The battery of a spraying drone is strapped down on top of its plastic tank. It needs a bedding that keeps it from rubbing and from sliding about.

- The tank has four seats for the bedding, each 26 mm wide and 300 mm long with 2 mm corner radii. Their floors lie 2.5 mm below the tank's top face. They lie side by side, 53 mm from middle to middle, in a tray 1 mm deep, so their walls are 1.5 mm high.
- The tank is of HDPE. The floors of the seats are flame-treated, so that adhesive holds on them.
- The battery weighs 4.8 kg and measures 165 × 230 mm underneath. It must rest at least 1 mm above the tank's top face.
- In a hard climb it presses with 1.8 times its weight. Its strap adds up to 400 N.
- The bedding stays on the tank when the battery is changed, several times a day.
- Dust, dew and splashes.
- 800 pieces a year, one for each seat.

Load hardly matters for strength. At 1.8 g the battery presses with 85 N and its strap with up to 400 N, together 485 N on some 190 cm², or about 0.025 MPa. What counts is a surface that is soft, grips and stays in place.

Felt does this at little cost. It must be polyester felt with a waterproof adhesive, since wool rots where dew and splashes keep it damp. Any felt soaks up splashes, and on a sprayer these may be crop spray: the strips are rinsed when the tank is, and the battery is changed with gloves on. The felt comes as self-adhesive sheet, and a die cuts each strip in one stroke.

The strip is 4 mm thick. From a floor 2.5 mm below the top face it stands 1.5 mm proud of the tank, so the battery touches felt only. Under load the felt may give 0.5 mm before the battery rests lower than the 1 mm asked for. A soft felt can give more than that at 0.025 MPa, so a firm grade is needed, and a sample must still be pressed to check it. In plan it is 0.08 mm wider and longer than the seat, with the same 2 mm corners. Die-cut felt and a moulded seat both scatter by more than that, so some strips will need a squeeze and others will lie loose between the walls. The adhesive therefore has to take the sideways push as well as stop the strip from lifting. Even a push as large as the battery's weight, 47 N, is only 0.0025 MPa on the 190 cm² under it, which the adhesive bears easily.

The model, in build123d:

```python
"""Battery strip. Its underside is z = 0 and lies on the seat's floor, 2.5 mm below the tank's top face."""

import math
from build123d import *

SOFT_PRESS = 0.08
STRIP_W = 26
STRIP_L = 300
STRIP_T = 4


def rounded(points, radii):
    """A polygon whose corners have these radii."""
    radii = radii if isinstance(radii, (list, tuple)) else [radii] * len(points)
    corners = []
    for i, radius in enumerate(radii):
        a, p, b = (Vector(*points[(i + j) % len(points)]) for j in (-1, 0, 1))
        u, v = (a - p).normalized(), (b - p).normalized()
        half = math.acos(u.dot(v)) / 2
        reach = radius / math.tan(half)
        corners.append((p + u * reach, p + (u + v).normalized() * (radius / math.sin(half) - radius), p + v * reach))
    edges = []
    for (start, middle, end), (following, _, _) in zip(corners, corners[1:] + corners[:1]):
        if (start - end).length > 1e-6:
            edges.append(Edge.make_three_point_arc(start, middle, end))
        if (end - following).length > 1e-6:
            edges.append(Edge.make_line(end, following))
    return Face(Wire(edges))


def slab(width, length, radius):
    return rounded(corners(width / 2, length / 2), radius)


def corners(x, y):
    return [(x, -y), (x, y), (-x, y), (-x, -y)]


with BuildPart() as strip:
    extrude(slab(STRIP_W + SOFT_PRESS, STRIP_L + SOFT_PRESS, 2), STRIP_T)

result = strip.part
```
